The folding arms of our drone turn on two short pivots each, one on either side of an aluminium fork. There can't be one long pin, because a latch spring stands in the middle.

Measured from the fork's centre plane, its side faces are at 13.5 mm. Each has a 6.00 mm bore, 10 mm deep. The arm's cheek is aluminium, 2 mm thick, with its inner face at 14.0 mm and a 5.0 mm bore. It swings 90 degrees by hand, a few times a day, and must run free without rubbing on the fork. The cheek has to come off for service while the pivot stays put.

In flight each pivot takes about 240 N across its axis. If the craft is dropped on an arm, count on 2.5 kN. Dust gets in. Quantity: 480 a year.

The dropped arm decides the material. The cheek's middle is 1.5 mm from the fork's face, so 2.5 kN gives 3,750 N mm. The 4.95 mm journal, with its threaded bore, has a section modulus of about 10.3 mm³: 364 MPa. That calls for pre-hardened 42CrMo4.

The shank is 6.02 mm, pressed 9 mm into the fork, so it stays when the cheek comes off. A flange, 8 mm across and 0.3 mm thick, stops it at the right depth and keeps the cheek off the fork.

The journal has 0.05 mm play in the cheek. It ends 0.2 mm beyond the cheek's outer face, so an M3 screw can be tightened on the stud while its head keeps the cheek without clamping it.

All of it is round, so it is turned from bar and tapped through, then nickel plated against rust.

The part in CadQuery (millimetres):

```python
"""Pivot stud. Its shank is pressed in up to the flange; the cheek turns on the journal, under a screw's head.

z = 0 is the fork's side face, 13.5 mm from its centre plane, and z points outward."""

import cadquery as cq

M3 = 3
EDGE = 0.3
FORK_W = 27
PIN_D, PIN_PLAY = 5, 0.05  # the cheek's bore, and the journal's play in it
STUD_D = 6
STUD_TIGHT = 0.02
STUD_SHANK = 9
STUD_FLANGE = (8, 0.3)
STUD_FLOAT = 0.2
CHEEK_T = 2
CLAMP_H = 14
STUD_L = CLAMP_H + CHEEK_T + STUD_FLOAT - FORK_W / 2

flange = cq.Workplane("XY").circle(STUD_FLANGE[0] / 2).extrude(STUD_FLANGE[1])

stud = (
    cq.Workplane("XY")
    .circle((STUD_D + STUD_TIGHT) / 2)
    .extrude(-STUD_SHANK)
    .faces(">Z")
    .workplane()
    .circle((PIN_D - PIN_PLAY) / 2)
    .extrude(STUD_L)
    .faces("<Z or >Z")
    .edges()
    .chamfer(EDGE)
    .union(flange)
    .faces(">Z")
    .workplane()
    .hole(M3)
)

result = stud
```
